A motor above a bath drives a pump in the liquid through two shafts in line. This part joins them, and the pump's shaft and impeller hang from it.

Datum: the plane where the two shaft ends touch.
- Both shafts are 6 mm nominal (5.98 above, 5.96 below). Each has a flat 2.5 mm from its axis, all along the 9 mm next to the datum.
- The motor's bearing housing ends 13 mm above; a loose washer on the plate below has its top at -14.4 mm.
- Motor and coupling are lowered together through a 26 mm hole.
- Torque up to 0.2 N·m at 3,000 rpm. The joint must come apart for service.
- Hot vapour and drops creep up the lower shaft and must not reach the motor.
- 2,500 a year.

A rigid sleeve is enough, because the lower shaft has no bearing of its own that could fight the motor's. Vapour from changing liquids makes 304 stainless the safe choice, and the part is turned from bar.

It is 22 mm long and lies evenly about the datum, 11 mm on each shaft. That leaves 2 mm to the bearing housing and 3.4 mm to the washer. The 6 mm bore keeps the shafts in line with 0.02 and 0.04 mm of play.

Two tapped M4 holes, 6 and 17 mm from the lower end, put one set screw on each flat. At 16 mm diameter the wall is 5 mm, enough thread for a 5 mm screw that stays below the surface and catches nothing. At 2.5 mm from the axis, 0.2 N·m is only 80 N.

The lower end widens to a 22 mm disc, 1.5 mm thick. It throws off drops that climb the shaft, and still passes the 26 mm hole.

CAD program (CadQuery, mm):

```python
"""Coupling. z = 0 is its lower end; the brief's datum, where the shafts touch, is at z = 11."""

import cadquery as cq

SHAFT_D = 6
COUPLING_D, COUPLING_L, SLINGER, SET_SCREWS = 16, 22, (22, 1.5), (6, 17)


def turned(outline):
    """A solid about z from (diameter, z) corners."""
    points = [(0, outline[0][1]), *[(d / 2, z) for d, z in outline], (0, outline[-1][1])]
    return cq.Workplane("XZ").polyline(points).close().revolve(360, (0, 0), (0, 1))


COUPLING_OUTLINE = [(COUPLING_D - 1, COUPLING_L), (COUPLING_D, COUPLING_L - 0.5), (COUPLING_D, SLINGER[1]), SLINGER, (SLINGER[0], 0)]

bore = cq.Workplane("XY").circle(SHAFT_D / 2).extrude(COUPLING_L)
screw_holes = (
    cq.Workplane("YZ")
    .pushPoints([(0, z) for z in SET_SCREWS])
    .circle(4 / 2)
    .extrude(COUPLING_D)
)

result = turned(COUPLING_OUTLINE).cut(bore).cut(screw_holes)
```
